- Joins the two upright webs of a quadcopter's arm near their feet, and sets their spacing while the arm is put together.
- Datum: midway between the webs, at the centre of their slots.
- Webs: 1.5 mm thick, facing surfaces 12 mm apart. Each has one level, round-ended slot, 5.8 mm long and 1.65 mm wide, opposite the other. The joint is seated dry, then bonded with thin cyanoacrylate.
- An M3 post may pass vertically through the datum.
- Worst load: the craft lands on one foot with 55 N, and the tie passes half of it to the other web.
- Wet grass and mud.
- 8,000 pieces a year.

A level plate with one tab on each side sets the spacing by its shoulders. I rout it from 1.5 mm FR4, which suits the 1.65 mm slots and the wet.

The plate is 12 mm square between the webs, with a 4.5 mm tab at the middle of both edges. Reliefs at the tab roots let the shoulders seat, and bevelled tips help when the webs are squeezed on.

If the tie alone shared the landing, 27.5 N over half the gap would bend the tab root with 27.5 × 6 / 1.69 = 98 MPa. FR4 takes about 400 MPa, so one tab a side is enough.

A 3.2 mm hole at the centre passes the post.

CAD program (CadQuery, mm):

```python
"""Arm tie. The origin is on the underside, half the sheet's thickness below the datum."""

import cadquery as cq

T = 1.5  # stock laminate, the core of a 1.6 board; each batch is measured and entered here, and the webs' slots are cut 0.15 wider
RELIEF_R = 0.6  # beside each tab, so that its shoulder seats
LEAD_IN = 0.4  # all round each tab's tip
M3_HOLE = 3.2
ARM_GAP = 12
ARM_TAB = 4.5
TIE_L = 12


arm_tie = (
    cq.Workplane("XY")
    .rect(TIE_L, ARM_GAP)
    .extrude(T)
    # reliefs
    .rarray(ARM_TAB + 2 * RELIEF_R, ARM_GAP, 2, 2)
    .circle(RELIEF_R)
    .cutThruAll()
    # tabs
    .rarray(1, ARM_GAP + T, 1, 2)
    .rect(ARM_TAB, T)
    .extrude(T)
    .faces("<Y or >Y")
    .edges()
    .chamfer(LEAD_IN)
    .faces(">Z")
    .workplane(origin=(0, 0, 0))
    .hole(M3_HOLE)  # for the M3 post
)

result = arm_tie
```
